An M12 reed sensor, 50 mm long, watches a magnet collar of 52 mm diameter on a carriage's undriven axle, so that a stuck machine is noticed. It needs a holder on the underside of the nearest side beam, a 30 mm wide stainless tube. From that underside, the axle's centre is 63.3 mm up; the collar's middle is 50 mm inboard of the beam's centre line. The sensor stands upright below the collar, held by two thin nuts 18 mm across flats, and should come within a few millimetres of it. Bearing bolts have their nuts under the beam 47.5 mm to each side of the axle. The load is the 25 g sensor and its cable, in constant damp. Yearly need: 150.

A flat strip is enough: it lies against the beam's underside and carries the sensor out beneath the collar. No fold is needed, because the sensor's thread sets the height.

The strip is 80 mm long, covering the beam's full 30 mm width for the weld and running 15 mm past the sensor's axis. Its 30 mm width gives the nuts a full seat and stays well clear of the bearing bolts' nuts.

The collar's lowest point is 63.3 - 26 = 37.3 mm above the strip. With 34 mm of sensor standing above it, the gap is 3.3 mm, and the two nuts adjust it.

I use 3 mm 304, laser-cut with a 12.5 mm hole and 6 mm corner radii. The load is trivial; the thickness is for welding and for a cable that someone will pull. Stainless matches the frame and needs no paint in the damp.

The model, in FreeCAD:

```python
"""Sensor tab."""

import FreeCAD as App
import Part
from FreeCAD import Vector

PULSE_X = 300
PULSE_TAB_T = 3
PULSE_TAB_W = 30
TUBE = 30
SIDE_X = 350
SENSOR_HOLE = 12.5

length = SIDE_X + TUBE / 2 - PULSE_X + PULSE_TAB_W / 2
tab = Part.makeBox(length, PULSE_TAB_W, PULSE_TAB_T, Vector(-PULSE_TAB_W / 2, -PULSE_TAB_W / 2, -PULSE_TAB_T))
corners = [e for e in tab.Edges if e.BoundBox.ZLength > PULSE_TAB_T / 2]
tab = tab.makeFillet(6, corners)
tab = tab.cut(Part.makeCylinder(SENSOR_HOLE / 2, 3 * PULSE_TAB_T, Vector(0, 0, -2 * PULSE_TAB_T)))

result = tab
Part.show(result)
```
